The top of a small camera rover's chassis has three service openings, each 54 mm wide, which together reach from x −155 to 155 from its centre, and they need a removable cover against dust. Four M3 threads stand at x ±78.5, y ±33; screw heads 5.7 mm across stand proud at x ±160, y ±10; pairs of cable trunks rise at x ±138 through oval grommets for a 30 × 20 mm slot, and one thin lead rises at the centre through a grommet for a 9 mm hole. Rope clamps at the sides leave 96 mm of width, and the chassis is 338 mm long; nothing rests on the cover, and 40 are needed a year.

The cover only keeps dust out, and the chassis top supports it from below, so 1 mm 5052 sheet is enough. It is laser-cut flat and anodised all over.

At 336 × 80 mm it stays 1 mm short of each end limit and 8 mm clear of the rope clamps. It still laps the 54 mm openings by 13 mm on each side. The corners have a 5 mm radius.

Four 3.4 mm holes take the M3 screws. Over the proud screw heads there are 6.6 mm holes, which leave 0.45 mm all round, so the sheet lies flat and those screws can be turned with the cover on. The two 30 × 20 mm slots run lengthwise at x ±138, and the 9 mm hole sits in the middle. All three are cut to their grommets, which keep the sheet's edge off the cables.

The model, in CadQuery:

```python
"""Deck cover."""

import cadquery as cq

DAMPER_X = 160
BEAM_SCREW_Y = 10
CHASSIS_X = 169
SKIN_T = 1
POSTS = [(x, y) for x in (-78.5, 78.5) for y in (-33, 33)]
TRUNK_X = 138
TRUNK_SLOT = (30, 20)
LEAD_HOLE = 9

thickness = SKIN_T

plate = (
    cq.Workplane("XY")
    .box(2 * CHASSIS_X - 2, 80, thickness, centered=(True, True, False))
    .edges("|Z")
    .fillet(5)
    .faces(">Z")
    .workplane(origin=(0, 0, 0))
    .pushPoints(POSTS)
    .hole(2 * 1.7)
    .rarray(2 * DAMPER_X, 2 * BEAM_SCREW_Y, 2, 2)
    .hole(2 * 3.3)
    .pushPoints([(-TRUNK_X, 0), (TRUNK_X, 0)])
    .slot2D(*TRUNK_SLOT)
    .cutThruAll()
    .pushPoints([(0, 0)])
    .hole(LEAD_HOLE)
)

result = plate
```
